A compressor's starter gear is mounted on the bench and then goes into its steel box as one unit. From the unit's centre, four M6 bolts at x ±235, y ±385 hold it 8.8 mm off the box's back; the box is 547 mm wide inside.

M4 screws, reached only from the front, hold the gear. Level rows, with screws to either side: rails at (−52, −100), (100, −330) and (100, 250), ±120; current sensor (165, 5), ±47; earth bar (−25, −388), ±153; wiring ducts (−35, −250), ±120, and (15, 150) and (15, 350), ±170. Upright: a duct at (−205, 50), ±290. On rectangles: breaker (165, −100), 25 x 90; transformer (−125, 250), 72 x 92. The gear weighs about 12 kg. Indoors, 300 a year.

A flat plate is all this needs. I cut it by laser from 2 mm galvanised sheet, 500 x 800 mm, which needs no paint indoors. That size holds every row and leaves 15 mm from the M6 bolts to the edges and 12 mm below the earth bar's screws. The four bolt holes are 6.6 mm. Threads cut straight into 2 mm would give an M4 screw fewer than three turns, and nobody can hold a nut behind the plate once it is in the box. So the 26 screw places are 5.4 mm holes for self-clinching nuts; these stand 2 mm proud at the back, well within the 8.8 mm gap. The corners are rounded to 5 mm for the hands that lift it in.

The model, in FreeCAD:

```python
"""Mounting plate."""

import math
import FreeCAD as App
import Part
from FreeCAD import Vector


def circle_of(radius, count, start=0):
    return [(radius * math.cos(a), radius * math.sin(a)) for a in (math.radians(start + 360 * k / count) for k in range(count))]


def corners_of(w, h, at=(0, 0)):
    return [(at[0] + x * w / 2, at[1] + y * h / 2) for x in (-1, 1) for y in (-1, 1)]


CLEAR = {4: 4.5, 5: 5.5, 6: 6.6, 8: 9, 10: 11, 12: 13.5, 16: 18.5}
NUT_HOLE = {4: 5.4, 6: 8.7, 8: 10.5, 10: 14, 12: 17}
BOX_X = 1025
PLATE_SIZE = (500, 800)
PLATE_MID = 800
PLATE_T = 2
PLATE_SCREWS = [(BOX_X + x, PLATE_MID + z) for x in (-235, 235) for z in (-385, 385)]
RAIL_SCREW = 120
TOP_ROW = 1050
POWER_ROW = 700
TERMINAL_ROW = 470
SUPPLY_X = 1190
RAILS = [(973, POWER_ROW), (1125, TERMINAL_ROW), (1125, TOP_ROW)]
BREAKER_AT = (SUPPLY_X, POWER_ROW)
BREAKER_SCREWS = corners_of(25, 90)
TRANSFORMER_AT = (900, TOP_ROW)
TRANSFORMER_SCREWS = corners_of(72, 92)
SENSOR_AT = (SUPPLY_X, 805)
SENSOR_SCREWS = [(-47, 0), (47, 0)]
EARTH_BAR_AT = (1000, 412)
EARTH_BAR_SCREWS = [(-153, 0), (153, 0)]
RISER_X, DUCT_X, DUCTS_Z, DUCT_L, SHORT_DUCT_L, RISER_L = 820, 840, (550, 950, 1150), 400, 300, 640
DUCTS = [((DUCT_X + length / 2, z), 0, length) for z, length in zip(DUCTS_Z, (SHORT_DUCT_L, DUCT_L, DUCT_L))] + [((RISER_X, sum(DUCTS_Z[::2]) / 2), 90, RISER_L)]
DUCT_SCREWS = [(x + u, z + v) for (x, z), angle, length in DUCTS for u, v in circle_of(length / 2 - 30, 2, angle)]


def rounds(d, places, z0, z1):
    """Cylinders at places, from z0 to z1."""
    return [Part.makeCylinder(d / 2, z1 - z0, Vector(x, y, z0)) for x, y in places]


def pad(size, radius, z0, z1):
    """A rectangle with round corners, extruded."""
    w, h = size
    box = Part.makeBox(w, h, z1 - z0, Vector(-w / 2, -h / 2, z0))
    uprights = [e for e in box.Edges if e.BoundBox.ZLength > (z1 - z0) / 2]
    return box.makeFillet(radius, uprights)


def shifted(places, *origins):
    return [(x + u, y + v) for x, y in origins for u, v in places]


RAIL_SCREWS = shifted([(-RAIL_SCREW, 0), (RAIL_SCREW, 0)], *RAILS)
DEVICE_SCREWS = shifted(TRANSFORMER_SCREWS, TRANSFORMER_AT) + shifted(SENSOR_SCREWS, SENSOR_AT) + DUCT_SCREWS
PLATE_NUTS = RAIL_SCREWS + DEVICE_SCREWS + shifted(BREAKER_SCREWS, BREAKER_AT) + shifted(EARTH_BAR_SCREWS, EARTH_BAR_AT)

plate = pad(PLATE_SIZE, 5, 0, PLATE_T)
for d, places in ((CLEAR[6], PLATE_SCREWS), (NUT_HOLE[4], PLATE_NUTS)):
    plate = plate.cut(rounds(d, shifted(places, (-BOX_X, -PLATE_MID)), -1, PLATE_T + 1))

result = plate
Part.show(result)
```
